A rotary table's wet clamp squeezes turning discs between stationary ones, and this is the stationary one: three per table, 150 a year. Its rim lies in a 288 mm bore and is pinched outside 254 mm diameter by eighteen M8 screws on a 266 mm circle, at 15° pitch with three places left empty at the top and three at the bottom. A piston presses the stack with 46 kN on a ring whose flat runs from 226 to 239 mm diameter. There the part must follow by up to 0.6 mm along the axis, spring back, and carry 817 Nm (2,450 / 3) to its rim; it stands in a slot 1.0 mm wide between turning discs, or the last in one of 1.1 mm between a turning disc and the piston, and must not drag when released.

Only about 7.5 mm lies between the pinched rim and the pressed ring. A plain 0.8 mm disc held flat there would need roughly E t³/L³ × 774 mm × 0.6 mm, over 100 kN, to move 0.6 mm, and the piston has 46.

So two staggered rows of ten slots, each 2 mm wide, leave twenty straps 4 mm wide and about 31 mm long. Together they bend 0.6 mm for about 170 N (20 × 12EI/L³ × 0.6). In turning they work lengthwise: 817 / 0.124 / 20 = 330 N each, a mean of 103 MPa on 4 × 0.8 mm.

The material is spring steel, laser cut because of the slots, then ground; 0.8 mm leaves 0.1 mm free on each side in the 1.0 mm slot. The bore is 216 mm, and the slots begin at 239.5, so the pressed ring is unbroken. The 287 mm outside drops into the bore with 0.5 mm all round.

The part in build123d (millimetres):

```python
"""Fixed disc."""

from math import cos, degrees, radians, sin
from build123d import *

PZ = (0, 0, 1)
STANDING = (Align.CENTER, Align.CENTER, Align.MIN)


def circle_of(count, diameter, z, start=0.0):
    """Evenly spaced places on a bolt circle about Z."""
    angles = [radians(start + 360 * k / count) for k in range(count)]
    return [(diameter / 2 * cos(a), diameter / 2 * sin(a), z) for a in angles]


DISC_T = 0.8
FIXED_DISC_D = 287
FIXED_DISC_BORE = 216
DISC_HOLE = 8.4
STRAP_COUNT = 10
STRAP_R = 123.75
STRAP_W = 4
STRAP_SLOT = 2
STRAP_TIE = 8
CASING_BACK = 124.5
CASING_PCD = 266  # the casing's screws pinch the fixed discs' rims, which carry the clamp's torque by friction
CASING_SCREWS = [p for k, p in enumerate(circle_of(24, CASING_PCD, CASING_BACK)) if k % 12 not in (5, 6, 7)]  # none at the top (+Y) or the bottom


def on_level(places, z):
    return [(x, y, z) for x, y, _ in places]


def towards(place, way, depth=0.0):
    """A place whose Z points along way, depth further on."""
    return Plane(Vector(place) + Vector(way) * depth, z_dir=way).location


def holes(places, way, *steps):
    """Holes from places along way; each step is (diameter, depth)."""
    with Locations(*[towards(p, way) for p in places]):
        for d, depth in steps:
            Cylinder(d / 2, depth, align=STANDING, mode=Mode.SUBTRACT)


def make_flat_ring(bore, outside, thickness, places=(), hole=0.0):
    with BuildPart() as ring:
        with BuildSketch():
            Circle(outside / 2)
            Circle(bore / 2, mode=Mode.SUBTRACT)
        extrude(amount=thickness)
        if places:
            holes(on_level(places, 0), PZ, (hole, thickness))
    return ring.part


# Two rows of slots leave straps between the screwed rim and the friction ring: stiff in turning, soft along the axis
pitch = 360 / STRAP_COUNT
with BuildPart() as disc:
    add(make_flat_ring(FIXED_DISC_BORE, FIXED_DISC_D, DISC_T, CASING_SCREWS, DISC_HOLE))
    with BuildSketch():
        for side, start in ((1, 0), (-1, pitch / 2)):
            r = STRAP_R + side * (STRAP_W + STRAP_SLOT) / 2
            tie = degrees((STRAP_TIE + STRAP_SLOT) / r)
            with PolarLocations(0, STRAP_COUNT, start):
                SlotArc(Edge.make_circle(r, start_angle=tie / 2, end_angle=pitch - tie / 2), STRAP_SLOT)
    extrude(amount=DISC_T, mode=Mode.SUBTRACT)

result = disc.part
```
